This panel closes the front of an equipment cabinet on a mobile robot and carries an emergency stop. Datum, in mm: cabinet's middle line and the top of the lower frame rails, seen from outside.

- Uprights at ±205 have M5 nuts at heights 28 and 196.
- The cabinet's edges lie at ±225 and at height 250; edge trims 3 thick must fit inside them, round the panel.
- Brackets fill the corners below height 0.
- Stop box: 68 square, 60 to the left at height 200; its lead leaves through the back, and two 3.5 screws, 48 apart on a level line, hold it from inside.
- Cable gland M20: 70 to the right at height 86.
- The button is pressed with about 50 N.
- The panel comes off for service; 300 a year.

A flat sheet with eight holes is a pure laser-cutting job, and 2 mm of 5052 aluminium is light to lift off and does not rust. It measures 444 × 241 mm, which leaves 3 mm for the trims at the sides and top and 6 mm above the lower rails.

Four 5.5 mm holes meet the nuts in the uprights. The stop box gets a 20 mm hole for its lead and two 4 mm holes for its screws; the gland gets 20.3 mm.

The thin sheet has a price. Taken as a strip between the uprights, it bends about 6 mm under 50 N in the middle, at 32 MPa. It springs back, but the button will feel soft, and near the free upper edge it may give more. That should be tried with the real stop box.

The part in CadQuery (millimetres):

```python
"""Front panel, seen from outside.

The origin is the middle of its back face, 126.5 above the top of the lower rails; y points up and z outward.
ARM_Z, BASE_H and the heights in STOP_AT and GLANDS count from the floor, 392 below the top of those rails.
"""

import cadquery as cq

ARM_Z = 654
BASE_H = 352
POST_Y = 205
RAIL = 40
PANEL_T = 2
TOP_T = 12
CAB_SIDE = POST_Y + RAIL / 2
CAB_TOP = ARM_Z - TOP_T
CAB_H = CAB_TOP - BASE_H
PANEL_IN = 3
PANEL_W = 2 * (CAB_SIDE - PANEL_IN)
PANEL_H = CAB_H - 2 * PANEL_IN
END_PANEL_H = PANEL_H - RAIL - 3
STOP_AT = (60, 592)
GLANDS = ((-70, 478), (40, 416.5))
CLEAR = {3: 3.4, 4: 4.5, 5: 5.5, 6: 6.6, 8: 9, 12: 13}

END_Z = CAB_TOP - PANEL_IN - END_PANEL_H / 2
END_SCREWS = [(s * POST_Y, z - END_Z) for s in (-1, 1) for z in (BASE_H + RAIL + 28, CAB_TOP - RAIL - 14)]
STOP_SCREWS = [(-24, 0), (24, 0)]
STOP_SPOT = (-STOP_AT[0], STOP_AT[1] - END_Z)
FRONT_GLAND = (-GLANDS[0][0], GLANDS[0][1] - END_Z)

result = (
    cq.Workplane("XY")
    .box(PANEL_W, END_PANEL_H, PANEL_T, centered=(True, True, False))
    .faces(">Z")
    .workplane(origin=(0, 0, PANEL_T))
    .pushPoints(END_SCREWS)
    .hole(CLEAR[5])
    .pushPoints([FRONT_GLAND])
    .hole(20.3)
    .pushPoints([STOP_SPOT])
    .hole(20)
    .pushPoints([(STOP_SPOT[0] + x, STOP_SPOT[1] + y) for x, y in STOP_SCREWS])
    .hole(4)
)
```
